A slow hydraulic motor turns a scrap grab at 15 rpm. Its sliding vanes seal against a fixed two-lobed cam; this is one of them. Radii are from the motor's axis.

- Slot: 14 wide, from radius 78 to 110, open toward the cam.
- Cam: radius 77.92 on the crests and 64 in the valleys, so two strokes a turn. Valleys and ramps are milled and polished, not ground.
- End plates: 54.00 apart; 0.03 of play in all.
- Spring at the slot's bottom: Ø9, 54 long when free, 16 when solid. It must not be pressed below 20 mm.
- Oil at 230 bar, 250 at relief, on either flank, since the motor runs both ways. The oil itself must press the vane on the cam; a shuttle insert Ø5.5 × 9 is available to pick the higher pressure.
- Needed: 960 a year.

Pressure from either side, on a track that isn't ground, means that the vane must be pushed hard and must slide on a hard nose. I mill it from 16MnCr5 flat bar, case harden it to 58 HRC and grind the faces and the crown.

It is 13.94 thick, 53.97 high and 31 long, which leaves 1 mm behind it on a crest. The shuttle sits in a cross bore 6.5 mm behind the nose. Channels 1.2 deep feed it while the flanks lie in the slot, and a Ø3 hole leads the pressure to the back. At 230 bar the net push is about half of 14 × 54 × 23, or 8.7 kN. On the R17 crown that makes some 650 MPa of contact pressure.

The spring's pocket is Ø10 × 19, so the spring is 20.1 long on a crest. It leaves walls of 1.97. In a valley, 14 mm stands out and takes 18.9 kN at 250 bar, which bends the pocketed section to about 80 MPa.

The part in build123d (millimetres):

```python
"""Vane. The origin is the middle of its nose, not the motor's axis; x runs outward to the spring, y across the vane, z along the motor's axis."""

from math import radians, sqrt, tan
from build123d import *

DOWEL_FIT = 0.03
MOTOR_Z = 23
MOTOR_TOP = 77
END_PLAY = 0.03
VANE_T = 14
VANE_L = 31
CROWN_R = 17
POCKET_D = 10
POCKET_L = 19
SHUTTLE_D = 5.5
SHUTTLE_X = 6.5
CHANNEL_W = 3.175
CHANNEL_DEPTH = 1.2


def drilled(at, along, d, depth, **more):
    return {"at": Vector(at), "along": Vector(along).normalized(), "d": d, "depth": depth, **more}


def drillings(holes):
    """What drills (118 degrees), countersinks and taps take away."""
    tools = []
    for hole in holes:
        r, depth = hole["d"] / 2, hole["depth"]
        mouth = [(hole["thread"][0] / 2, -2), (hole["thread"][0] / 2, hole["length"]), (r, hole["length"])] if "thread" in hole else [(r, -2)]
        if "sink" in hole:
            mouth = [(hole["sink"] / 2 + 2, -2), (r, hole["sink"] / 2 - r)]
        point = 0 if hole.get("flat") else r / tan(radians(59))
        outline = Wire.make_polygon([(x, 0, z) for x, z in [(0, -2), *mouth, (r, depth), (0, depth + point)]])
        tools.append(Plane(hole["at"], z_dir=hole["along"]) * Solid.revolve(Face(outline), 360, Axis.Z))
    return tools


CAM_H = MOTOR_TOP - MOTOR_Z - END_PLAY
VANE_W = VANE_T - 0.06
VANE_POCKET = drilled((VANE_L, 0, 0), (-1, 0, 0), POCKET_D, POCKET_L, flat=True)
VANE_HOLES = [drilled((SHUTTLE_X, VANE_T / 2, 0), (0, -1, 0), SHUTTLE_D - DOWEL_FIT, VANE_T + 2, ream=True), drilled((VANE_L - POCKET_L, 0, 0), (-1, 0, 0), 3, VANE_L - POCKET_L - SHUTTLE_X)]


def vane_outline():
    corner = CROWN_R - sqrt(CROWN_R**2 - (VANE_W / 2) ** 2)
    with BuildSketch() as sketch:
        with BuildLine():
            Polyline((corner, -VANE_W / 2), (VANE_L, -VANE_W / 2), (VANE_L, VANE_W / 2), (corner, VANE_W / 2))
            ThreePointArc((corner, VANE_W / 2), (0, 0), (corner, -VANE_W / 2))
        make_face()
    return sketch.sketch


with BuildPart() as part:
    extrude(vane_outline(), amount=CAM_H / 2, both=True)
    with Locations(*[(0, side * VANE_W / 2, 0) for side in (1, -1)]):  # channels feed the shuttle while it lies in the slot
        Box(2 * SHUTTLE_X, 2 * CHANNEL_DEPTH, CHANNEL_W, mode=Mode.SUBTRACT)
    for hole in (VANE_POCKET, *VANE_HOLES):
        add(drillings([hole]), mode=Mode.SUBTRACT)

result = part.part
```
